Background: a bare steel strut slides through a friction drive. Chips or oil carried in with it would spoil the grip, so each end of the drive needs a wiper.

- Strut: 15 x 10 mm, with a 0.2 mm thick tape scale on one wide face. A clamp 6 mm wide, 12 mm long and 0.6 mm high holds the scale's lower end; it passes through the lower wiper about 30 mm before the strut is fully drawn in.
- Motion: up to 500 mm/s in both directions, 314 mm stroke.
- Pocket: 22.2 x 17.2 mm with 3 mm corners, 2 mm deep, centred on the strut. A plastic guide closes one side; the drive's end face, with a 17 x 13 mm opening, closes the other.
- Drag must be very small beside the drive's 27 N, and the scale must not be scratched.
- It can be replaced when the strut is out.
- Quantity: 1,200 a year.

Felt touches the strut softly, holds fine dirt and does not scratch a scale. A rubber lip would seal better but drag more.

The ring is 22 x 17 x 2 mm, so it drops into the pocket with 0.1 mm to spare at each side. It overlaps the drive's opening by 2.5 mm at the ends and 2 mm along the sides, which keeps it from being drawn in. No fastening is needed.

The hole is 14.6 x 9.6 mm. The felt is therefore pressed back only 0.2 mm by each bare face, and 0.4 mm over the scale: it brushes rather than grips. The scale's end clamp presses the lower wiper back 0.8 mm, where the felt is 3.7 mm wide, but only across 6 mm and for 14 mm of travel; drag tests must cover that stretch. Its hole has 0.8 mm corners.

The shape is flat, so laser cutting from sheet needs no tool and lets the hole be changed if drag tests call for it.

CAD program (OpenSCAD, mm):

```openscad
// Wiper.

$fn = 96;

STRUT_W = 15;
STRUT_T = 10;
WIPER = [22, 17, 2];
WIPER_SQUEEZE = 0.4;
eps = 0.01;

module centred(w, h, r) {
    offset(r) square([w - 2 * r, h - 2 * r], center = true);
}

difference() {
    linear_extrude(WIPER[2])
        centred(WIPER[0], WIPER[1], 3);

    // the felt only brushes the strut
    translate([0, 0, -eps])
        linear_extrude(WIPER[2] + 2 * eps)
            centred(STRUT_W - WIPER_SQUEEZE, STRUT_T - WIPER_SQUEEZE, 0.8);
}
```
